- Front frame of a flameproof floodlight: it holds the window and closes the LED chamber.
- Datum: the housing's milled joint face and the chamber's centre. The chamber's mouth is 230 x 194 mm; the joint face round it reaches out to 304 x 273 mm, with corners cut by 34 mm.
- Light: twelve reflectors, whose mouths together span 221 x 182 mm, 5.5 mm behind the joint. The frame must not cover them.
- Glass: 244 x 208 x 15 mm with corners cut by 18 mm, its back 0.5 mm above the joint. It is cemented in, along at least 10 mm.
- Housing threads: M8, 17 mm deep, at x = ±36 and ±108 mm with y = ±136.5 mm, and at x = ±152 mm with y = 0 and ±76 mm.
- Explosion pressure 8 bar, proof test 12 bar.
- The joint needs an unbroken flame path of 12.5 mm, with a 2.5 mm O-ring outside it.
- Hosed down outdoors. 4,000 a year.

Pressure sets the material. I estimate 176 MPa in the frame at 12 bar, still to be tested. A356 aged to T6 yields at 210 MPa, and gravity die casting gives the solid, 24 mm thick section that an unbroken joint needs.

The glass drops in from behind, against a lip 7.5 mm thick that overlaps it by 9 to 11 mm. With the 15 mm edge, the cemented joint is at least 24 mm long. The opening is 222 x 190 mm, bevelled outward.

On the joint face the O-ring's groove is 3 mm wide and 2 mm deep, a 20% squeeze, and leaves 17 mm of flat metal inside it. Lobes of 24 mm surround the 14 screws. Their heads sit in 16 mm counterbores, 15 mm above the joint, so an M8 x 30 screw engages 15 mm of thread. Joint face, groove and seats are milled; the sides have 2° of draft.

CAD program (CadQuery, mm):

```python
"""Bezel."""

from math import radians, sqrt, tan
import cadquery as cq

BEZEL_W, BEZEL_H, BEZEL_CUT, BEZEL_T, LOBE_D, SEAT_D, SEAT_Z = 304, 273, 34, 24, 24, 16, 15
M8_HOLE = 9
SCREW_PITCH = 72
SIDE_SCREW_PITCH = 76
WINDOW_W, WINDOW_H, WINDOW_CUT, BEVEL, BEVEL_DEPTH = 222, 190, 13, 40, 4
POCKET_X, POCKET_Y, POCKET_W, POCKET_L, POCKET_DEPTH = 132, 114, 12.5, 30, 3
POCKET_PITCH, POCKET_SIDE_PITCH, POCKET_PAIR, SLANT_X, SLANT_Y = 36, 38.5, 73.5, 124, 101
GLASS_W, GLASS_H, GLASS_CUT, GLASS_T, GLASS_Z = 244, 208, 18, 15, 0.5
CEMENT_EDGE, CEMENT_T, SEAT_DRAFT = 1.5, 1, 3  # cemented joint, 24 long (IEC 60079-1 asks 10)
RECESS = GLASS_Z + GLASS_T + CEMENT_T
SEAL_IN = 9  # the O-ring lies outside an unbroken flame path of 17 (IEC 60079-1 asks 12.5)
RING_R = 16
GROOVE_W = 3
GROOVE_DEPTH = 2
SIDES = (-1, 1)
BEZEL_SPOTS = [(k * SCREW_PITCH, s * BEZEL_H / 2) for s in SIDES for k in (-1.5, -0.5, 0.5, 1.5)]
BEZEL_SPOTS += [(s * BEZEL_W / 2, k * SIDE_SCREW_PITCH) for s in SIDES for k in (-1, 0, 1)]


def down_from(z):
    """A workplane at this level that extrudes downward."""
    return cq.Workplane(cq.Plane(origin=(0, 0, z), xDir=(1, 0, 0), normal=(0, 0, -1)))


def lean(height, angle):
    """How far a drafted face leans over this height."""
    return abs(height) * tan(radians(angle))


def octagon(width, height, cut, grow=0):
    """The corners of a rectangle with cut corners, grown evenly all round."""
    x, y, c = width / 2 + grow, height / 2 + grow, cut + (2 - sqrt(2)) * grow
    return [(x, y - c), (x - c, y), (c - x, y), (-x, y - c), (-x, c - y), (c - x, -y), (x - c, -y), (x, c - y)]


def glass_seat():
    """The room for glass and cement behind the bezel's lip."""
    return (
        cq.Workplane("XY")
        .polyline(octagon(GLASS_W, GLASS_H, GLASS_CUT, CEMENT_EDGE + lean(RECESS, SEAT_DRAFT)))
        .close()
        .extrude(RECESS, taper=SEAT_DRAFT)
        .faces(">Z")
        .edges()
        .fillet(2)
    )


def seal_plate(grow=0):
    """What the bezel's O-ring runs round, as deep as the groove."""
    return (
        cq.Workplane("XY")
        .polyline(octagon(BEZEL_W, BEZEL_H, BEZEL_CUT, grow - SEAL_IN))
        .close()
        .extrude(GROOVE_DEPTH)
        .edges("|Z")
        .fillet(RING_R + grow)
    )


def bezel_body():
    """A solid frame, so that its flame path is unbroken; without holes and groove. The die parts at the joint face."""
    frame = (
        cq.Workplane("XY")
        .polyline(octagon(BEZEL_W, BEZEL_H, BEZEL_CUT, lean(BEZEL_T, 2)))
        .close()
        .extrude(BEZEL_T, taper=2)
    )
    lobes = (
        cq.Workplane("XY")
        .pushPoints(BEZEL_SPOTS)
        .circle(LOBE_D / 2 + lean(BEZEL_T, 2))
        .extrude(BEZEL_T, taper=2)
    )
    # bevelled window
    bevel = (
        down_from(BEZEL_T)
        .polyline(octagon(WINDOW_W, WINDOW_H, WINDOW_CUT, lean(BEVEL_DEPTH, BEVEL)))
        .close()
        .extrude(BEVEL_DEPTH, taper=BEVEL)
    )
    window = (
        down_from(BEZEL_T - BEVEL_DEPTH)
        .polyline(octagon(WINDOW_W, WINDOW_H, WINDOW_CUT))
        .close()
        .extrude(BEZEL_T - BEVEL_DEPTH, taper=SEAT_DRAFT)
    )
    # pockets
    pairs = [
        (s * POCKET_PAIR + k * POCKET_PITCH / 2, t * POCKET_Y) for s in SIDES for k in SIDES for t in SIDES
    ]
    pockets = (
        down_from(BEZEL_T)
        .rarray(1, 2 * POCKET_Y, 1, 2)
        .slot2D(POCKET_L + POCKET_PITCH, POCKET_W)
        .pushPoints(pairs)
        .slot2D(POCKET_L, POCKET_W)
        .rarray(2 * POCKET_X, POCKET_SIDE_PITCH, 2, 4)
        .slot2D(POCKET_L, POCKET_W, 90)
        .pushPoints([(s * SLANT_X, s * SLANT_Y) for s in SIDES])
        .slot2D(POCKET_L + 3, POCKET_W, -45)
        .pushPoints([(s * SLANT_X, -s * SLANT_Y) for s in SIDES])
        .slot2D(POCKET_L + 3, POCKET_W, 45)
        .extrude(POCKET_DEPTH, taper=10)
        .faces("<Z")
        .edges()
        .fillet(2)
    )
    return frame.union(lobes).cut(bevel).cut(window).cut(glass_seat()).cut(pockets)


groove = seal_plate(GROOVE_W / 2).cut(seal_plate(-GROOVE_W / 2))

result = (
    bezel_body()
    .cut(groove)
    .copyWorkplane(cq.Workplane("XY", origin=(0, 0, BEZEL_T)))
    .pushPoints(BEZEL_SPOTS)
    .cboreHole(M8_HOLE, SEAT_D, BEZEL_T - SEAT_Z)
)
```
